- Floor of an equipment box, 190 x 560 mm outside, above a cart's wheel. Two a year.
- Datum: x from the box's middle, y back from its front face.
- Walls: 6 mm thick, all round. A 6 mm partition stands on y = 225.
- Supports below: M6 bolts at x ±24, y 18 and 515. Screw heads 10.5 mm wide stand up at x ±24, y 245 and 315.
- A 3 kg battery, from y = 40 to 215, is tied down by a 25 mm strap round its ends.
- Cable glands: M20 at (-68, 482), (68, 509), (68, 539); M16 at (-68, 509), (68, 482).
- Two cable supports hang below at x = -78, y 90 and 268, each with a tongue 10 mm wide and 6 mm thick.
- Two wooden bars, 24 mm wide, are glued across the floor at y 241 and 452.
- Water behind the partition must drain. Tyre spray comes from below, except over the beam, x ±40.

With so many openings and only two made a year, a laser-cut sheet costs least. I use 6 mm plywood, varnished after cutting except at the joints, where bare wood glues well to the walls.

The panel is 178 x 548 mm between the walls. Five tabs on each long side and two on each end pass through them, so the box squares itself while the glue sets.

The strap drops through two slots of 27 x 6 mm, right at the battery's ends. The partition has two slots of its own at x ±55, and the cable supports have one each. The screw heads get 13 mm holes, so the floor lies flat over them. Gland holes are 20.2 and 16.2 mm.

Two 5 mm drains sit at x = -30, y 425 and 485, one on each side of the rear bar, which would else dam the water. They're above the beam, which keeps the tyre's spray off them.

CAD program (FreeCAD, mm):

```python
"""Left floor, of the left one of the cart's two boxes. The box's front face is at y = 640 here, and the floor's underside at z = 0."""

import FreeCAD as App
import Part
from FreeCAD import Vector

BEAM_BOLT_X = 24  # two rows of screws along a beam
BLOCK_BOLT_Y = (885, 955)
BOX_W = 190
BOX_L = 560
BOX_FRONT = 640
PLY = 6
BOX_REAR, BOX_MID = BOX_FRONT + BOX_L, BOX_FRONT + BOX_L / 2
TAB, TAB_PLAY = 30, 0.15
SIDE_TABS = (-230, -115, 0, 115, 230)
END_TABS = (-40, 40)
BULKHEAD_Y = 862
DRAIN_D, DRAINS = 5, [(-30, 1065), (-30, 1125)]  # in the electronics' floor, over the beam, which keeps the tyre's spray off
CLEAT_W = 24
LID_CLEAT_Y = (BOX_FRONT + PLY + CLEAT_W / 2, BOX_REAR - PLY - CLEAT_W / 2)
BOX_BOLT_Y = (LID_CLEAT_Y[0], 1155)
BATTERY = (166, 175, 125)
BATTERY_FRONT = 680
STRAP_W, STRAP_T = 25, 1.2
GLAND_X, GLAND_Y = 68, (1122, 1149, 1179)  # in the floor of each box, behind its electronics
HARNESS_AT = -78
EYE_Y = (730, 908)
EYE_TAB = 10
CLEAR = {3: 3.4, 4: 4.5, 5: 5.5, 6: 6.6, 8: 9}
BOTH = (-1, 1)


def mirrored(values):
    return [s * v for s in BOTH for v in values]


BLOCK_BOLTS = [(s * BEAM_BOLT_X, y) for s in BOTH for y in BLOCK_BOLT_Y]
BOX_BOLTS = [(s * BEAM_BOLT_X, y) for s in BOTH for y in BOX_BOLT_Y]


def plate(x, y, w, h):
    """A rectangle of plywood, centred on (x, y)."""
    return Part.makeBox(w, h, PLY, Vector(x - w / 2, y - h / 2, 0))


def tabbed(width, depth, tabs_x=(), tabs_y=()):
    """A panel that fits between walls, with tabs through those at +-x (their y) and at +-y (their x)."""
    tabs = [plate(0, y, width + 2 * PLY, TAB - TAB_PLAY) for y in tabs_x]
    tabs += [plate(x, 0, TAB - TAB_PLAY, depth + 2 * PLY) for x in tabs_y]
    return plate(0, 0, width, depth).multiFuse(tabs).removeSplitter()


def with_holes(shape, rounds=(), slots=()):
    """A panel less round holes (x, y, d) and rectangles (x, y, w, h)."""
    cutters = [Part.makeCylinder(d / 2, PLY, Vector(x, y, 0)) for x, y, d in rounds]
    cutters += [plate(*slot) for slot in slots]
    return shape.cut(cutters)


INNER_W, INNER_L = BOX_W - 2 * PLY, BOX_L - 2 * PLY
STRAP_Y = (BATTERY_FRONT - STRAP_T / 2, BATTERY_FRONT + BATTERY[1] + STRAP_T / 2)
MOTOR_GLANDS = [(-GLAND_X, GLAND_Y[1]), (GLAND_X, GLAND_Y[0])]  # in the left box: of the left motor and of the right one


def triple_glands(side):
    """One for the cables that come back under the box, and two for those that cross to the other box."""
    return [(-GLAND_X, GLAND_Y[0])] + [(-side * GLAND_X, y) for y in GLAND_Y[1:]]


def floor_shape(side, own_holes):
    rounds = [(*spot, d) for spots, d in ((BOX_BOLTS, CLEAR[6]), (BLOCK_BOLTS, 13), (triple_glands(side), 20.2), (DRAINS, DRAIN_D), own_holes) for spot in spots]
    slots = [(0, y, STRAP_W + 2, PLY) for y in STRAP_Y] + [(x, BULKHEAD_Y + PLY / 2, TAB, PLY + TAB_PLAY) for x in mirrored([55])] + [(HARNESS_AT, y, EYE_TAB, PLY + TAB_PLAY) for y in EYE_Y]
    panel = tabbed(INNER_W, INNER_L, SIDE_TABS, END_TABS).translated(Vector(0, BOX_MID, 0))
    return with_holes(panel, rounds, slots)


result = floor_shape(-1, (MOTOR_GLANDS, 16.2))
Part.show(result)
```
